- A cover under the front of a crop-spraying drone. It shields two pumps and a flow meter, and carries the camera and forward radar on its front.
- Datum: the aircraft's middle at arm height; nose toward -y, z up.
- It closes against a flat plate at z = -34.8, with M3 threads at x = ±172, y = -186 and -218. Between the leg sockets the plate ends at y = -295; ahead of it the nose cover hangs just outside the rim, and the front leads come down inside.
- The pumps fill x = ±16 to ±149, y = -189 to -267, down to z = -115.
- The front leg sockets meet the plate at x = ±176, y = -269, and run down and outward. Their flanges and screw heads reach in to x = ±140, from y = -233 to -305, down to z = -46. Their M5 cross bolts end inboard at x = ±156, z = -64 and x = ±160, z = -81.
- The camera has M4 threads at x = ±24, z = -68 and -88. With radar and bracket it weighs 0.35 kg, doubled on landing.
- Through the front: two leads whose plugs need 18 mm holes, at z = -78 and -106. Through the floor: 10 mm hoses at x = ±59, y = -306; a 3 mm purge hose at (-10, -262); a lead whose plug needs an 18 mm hole, at (0, -283).
- Liquid must not collect in it. Sun, pesticide. The pumps are serviced from below.
- 1,200 a year.

Pump service from below means the whole cover has to drop away, so I make it one open-topped tub on four screws. It is injection-moulded in ASA, which stands sun, with a 2.5 mm wall and 1.5° of draft so that it draws straight down.

The belly is curved and its edges are rounded by 12 mm, which stiffens the thin wall. At mid-width the floor lies inside at about z = -124, and it clears the pumps by at least 7 mm. The rim is notched at both front corners to clear the leg sockets.

The screws sit in 3.5 mm flanges outside the walls, where a driver reaches them from below. Their holes are 3.6 mm and drilled in a jig, because moulded holes 344 mm apart would stray with shrinkage. The camera's screw holes and the two 18 mm lead holes lie across the draw, so they are drilled as well. Hose and lead holes in the floor lie along the draw and are moulded, with a 5 mm drain at (0, -200).

The model, in build123d:

```python
"""Chin."""

import math
from functools import cache
from typing import NamedTuple
from build123d import *

RAIL_H = 63.5
PLATE = 3.04
DECK_Z = RAIL_H / 2 + PLATE
DRAFT = 1
COVER_WALL = 2.5
CHIN_HALF, CHIN_FRONT, CHIN_BACK, CHIN_Z, CHIN_DRAFT = 161, -329, -161, -128, 1.5
CHIN_FLANGE, CHIN_SCREWS = 3.5, [(x, y) for x in (-172, 172) for y in (-186, -218)]
CAMERA_SCREWS = [(x, z) for x in (-24, 24) for z in (-68, -88)]
PLUG_WAY = 18
UP, DOWN = Vector(0, 0, 1), Vector(0, 0, -1)
ALONG_MINUS_Y = Plane.XZ
CLEARANCE = {3: 3.4, 4: 4.5, 5: 5.5, 6: 6.6, 8: 9}


def tan(degrees):
    return math.tan(math.radians(degrees))


def outline(*corners):
    """A face through corners (x, y) or (x, y, radius)."""
    face = Face(Wire.make_polygon([c[:2] for c in corners]))
    for radius in {c[2] for c in corners if c[2:] and c[2]}:
        face = face.fillet_2d(radius, [face.vertices().sort_by_distance((*c[:2], 0))[0] for c in corners if c[2:] == (radius,)])
    return face


def oblong(x0, x1, y0, y1, radius=0):
    return outline((x0, y0, radius), (x1, y0, radius), (x1, y1, radius), (x0, y1, radius))


def both_sides(corners):
    """Corners on +x, and their mirror images."""
    return [*corners, *((-c[0], *c[1:]) for c in reversed(corners) if c[0])]


def pad(faces, start, end, draft=0, on=Plane.XY, mode=Mode.ADD):
    """Extrudes a face, or a list of them, from start to end along the plane's normal; draft narrows it toward the end."""
    faces, over = faces if isinstance(faces, list) else [faces], Rot(180 * (end < start), 0, 0)
    if not draft:
        return extrude([on.offset(start) * face for face in faces], end - start, dir=on.z_dir, mode=mode)
    upright = [Face.make_rect(2000, 2000).intersect(over * face).faces()[0] for face in faces]
    solids = [Solid.extrude_taper(face, (0, 0, abs(end - start)), draft) for face in upright]
    return add([on.offset(start).location * over * (s if s.center().Z > 0 else s.mirror(Plane.XY)) for s in solids], mode=mode)


def boss(d, start, end, at=((0, 0),), draft=0, on=Plane.XY, mode=Mode.ADD):
    """Round bosses or pockets, d across at start."""
    height, foot = abs(end - start), (Align.CENTER, Align.CENTER, Align.MIN)
    with Locations([on.location * Pos(x, y, start) * Rot(180 * (end < start), 0, 0) for x, y in at]):
        if draft:
            Cone(d / 2, d / 2 - height * tan(draft), height, align=foot, mode=mode)
        else:
            Cylinder(d / 2, height, align=foot, mode=mode)


def inside_corners(part, longer):
    """The sharp inside edges over that length."""
    return [edge for edge in sharp_edges(part, 40) if edge.length > longer and edge.is_interior]


def sharp_edges(part, least=15):
    """The edges at which two faces meet at an angle."""
    normals = {}
    for face in part.faces():
        for edge in face.edges():
            normals.setdefault(edge, []).append(face.normal_at(edge @ 0.5))
    return ShapeList(edge for edge, pair in normals.items() if len(pair) == 2 and pair[0].get_angle(pair[1]) > least)


class Drilled(NamedTuple):
    """A hole from its mouth along a way; depth is that of its full diameter."""
    at: tuple
    along: tuple
    d: float
    depth: float
    tap: float = 0
    tap_depth: float = 0
    pitch: float = 0
    countersink: float = 0
    ream: float = 0


def drill(holes):
    bits = []
    for h in holes:
        wide, tip = (h.ream or h.d) / 2, h.d / 2 / tan(59)
        thread = [(h.tap / 2, h.tap_depth), (wide, h.tap_depth)] if h.tap else []
        top = h.tap / 2 or wide
        mouth = [(h.countersink / 2, 0), (top, h.countersink / 2 - top)] if h.countersink else [(top, 0)]
        section = Plane.XZ * outline((0, 0), *mouth, *thread, (wide, h.depth), (0, h.depth + tip))
        bits.append(seat(h.at, h.along) * Solid.revolve(section, 360, Axis.Z))
    if bits:
        add(bits, mode=Mode.SUBTRACT)


def seat(at, facing=UP):
    """The place of a screw or nut that bears at a point, with its head facing that way."""
    return Plane(origin=at, z_dir=facing).location


def point(place, x=0, y=0, z=0):
    return (place * Pos(x, y, z)).position


def way(place, x=0, y=0, z=0):
    return point(place, x, y, z) - place.position


CHIN_FACE = Plane(origin=(0, CHIN_FRONT, -DECK_Z), x_dir=(1, 0, 0), z_dir=(0, -1, -tan(CHIN_DRAFT))).location * Pos(0, DECK_Z, 0)
SUCTION_HOLES, CHIN_DRAIN, PURGE_HOLE, TERRAIN_HOLE = [(x, -306) for x in (-59, 59)], (0, -200), (-10, -262), (0, -283)
SENSOR_LEADS = (-78, -106)
CHIN_HOLES = [Drilled(point(CHIN_FACE, x, z, 1), way(CHIN_FACE, z=-1), CLEARANCE[4], 5) for x, z in CAMERA_SCREWS]
CHIN_HOLES += [Drilled((x, y, -DECK_Z), DOWN, 3.6, CHIN_FLANGE + 1) for x, y in CHIN_SCREWS]  # ISO 273 coarse


@cache
def chin_form(inset=0):
    half, front, back = CHIN_HALF - inset, CHIN_FRONT + inset, CHIN_BACK - inset
    with BuildPart() as form:
        pad(outline(*both_sides([(half, back, 30 - inset), (half, front + 24, 30 - inset), (55, front, 200)])), -DECK_Z, CHIN_Z - 5, CHIN_DRAFT)
        belly = [(half + 3, 0), (half + 3, CHIN_Z + 8 + inset, 46 - inset), (0, CHIN_Z + inset, 900)]
        pad(outline(*both_sides(belly)), 150, 340, 0, ALONG_MINUS_Y, Mode.INTERSECT)
        fillet([e for e in sharp_edges(form.part, 4) if e.center().Z < -DECK_Z - 5], 12 - inset)
    return form.part


def leg_notches(mode=Mode.SUBTRACT):
    """The chin's rim stands clear of the front leg sockets."""
    for side in (-1, 1):
        pad(oblong(*sorted((side * 128, side * 175)), -318, -229), -20, -52, 3, mode=mode)
        pad(oblong(*sorted((side * 146, side * 174)), -290, -262), -21, -84, 3, mode=mode)


@cache
def chin_moulding():
    with BuildPart() as chin:
        add(chin_form())
        for side in (-1, 1):
            pad(oblong(*sorted((side * 150, side * 176.5)), -226, -178, 3), -DECK_Z, -DECK_Z - CHIN_FLANGE, DRAFT)
        fillet([edge for edge in inside_corners(chin.part, 10) if abs(edge.center().Z + DECK_Z + CHIN_FLANGE) < 0.1], 1.5)
        add(chin_form(COVER_WALL), mode=Mode.SUBTRACT)
        leg_notches()
        boss(13, CHIN_Z - 5, CHIN_Z + 15, SUCTION_HOLES, mode=Mode.SUBTRACT)
        boss(5, CHIN_Z - 5, CHIN_Z + 15, [CHIN_DRAIN, PURGE_HOLE], mode=Mode.SUBTRACT)
        boss(PLUG_WAY, CHIN_Z - 5, CHIN_Z + 15, [TERRAIN_HOLE], mode=Mode.SUBTRACT)
    return chin.part


CHIN_CABLE_HOLES = [Drilled(point(CHIN_FACE, 0, z, 1), way(CHIN_FACE, z=-1), PLUG_WAY, 5) for z in SENSOR_LEADS]

with BuildPart() as chin:
    add(chin_moulding())
    drill(CHIN_HOLES + CHIN_CABLE_HOLES)

result = chin.part
```
